- Job: lift a hinged flap once per turn of a toy robot's axle, to make its mouth chew. The lift is 8 mm, smooth in both directions of rotation.
- Axle: 3 mm steel, knurled to about 3.15 mm across under this part.
- Follower: a flat plastic shoe, 2.1 mm wide at its root and about 1.6 mm where it rides on this part, centred 13.1 mm from the middle of the axle. It rests by weight and presses with less than 0.5 N.
- The chassis wall's inner face is 15.5 mm from the middle; this part limits the axle's slide toward it to about 0.3 mm.
- It turns through slots 3.6 mm wide, which leave a radius of 12 mm free.
- About 90 rpm, wiped with kitchen oil.
- Quantity: 50,000 a year.

A plain eccentric gives a smooth lift and works the same both ways. 8 mm of lift needs 4 mm of throw. With a 15 mm disc the furthest point is 11.5 mm from the axle, inside the 12 mm free, and 2 mm of material still surrounds the bore on the thin side.

The disc is 2.4 mm wide: wider than the shoe's 1.6 mm face, with 0.6 mm on each side in the slots. It is moulded in acetal, which runs well against the shoe with little oil. The mould parts at the flat side, so no flash crosses the running face, and that face has no draft.

A short hub, 5.4 mm across, reaches 15.2 mm from the axle's middle and sets the 0.3 mm of play. It also lengthens the press fit to about 3 mm. A 7.5 mm pocket, 1.2 mm deep, thins the heavy side.

The model, in CadQuery:

```python
"""Cam. The axle runs along z; z = 0 is the middle of the disc, 13.1 mm from the axle's middle, and +z points to the chassis wall."""

import cadquery as cq

FINE_DRAFT = 0.6
SHUT_DRAFT = 3
LEAD_IN = 0.3
KNURL_PRESS = 0.02  # interference on a plain shaft; its knurl adds 0.15 more
AXLE_D = 3
AXLE_BORE = AXLE_D - KNURL_PRESS
AXLE_HUB_D, AXLE_HUB_X = 5.8, 15.2  # hubs of worm wheel and cam set the axle's end play
CAM_D = 15
CAM_THROW = 4
CAM_X = 13.1
CAM_W = 2.4

cam = (
    cq.Workplane("XY", origin=(0, 0, -CAM_W / 2))
    .moveTo(CAM_THROW, 0)
    .circle(CAM_D / 2)
    .extrude(CAM_W)
    # cored out
    .faces(">Z")
    .workplane(origin=(0, 0, 0))
    .moveTo(CAM_THROW + 2.5, 0)
    .circle(CAM_D / 4)
    .cutBlind(-CAM_W / 2, taper=SHUT_DRAFT)
    # hub
    .faces(">Z")
    .workplane(origin=(0, 0, 0))
    .circle((AXLE_HUB_D - 0.4) / 2)
    .extrude(AXLE_HUB_X - CAM_X - CAM_W / 2, taper=FINE_DRAFT)
    # axle bore
    .faces(">Z")
    .workplane(origin=(0, 0, 0))
    .hole(AXLE_BORE)
    .faces("<Z")
    .edges(cq.selectors.RadiusNthSelector(0))
    .chamfer(LEAD_IN)
)

result = cam
```
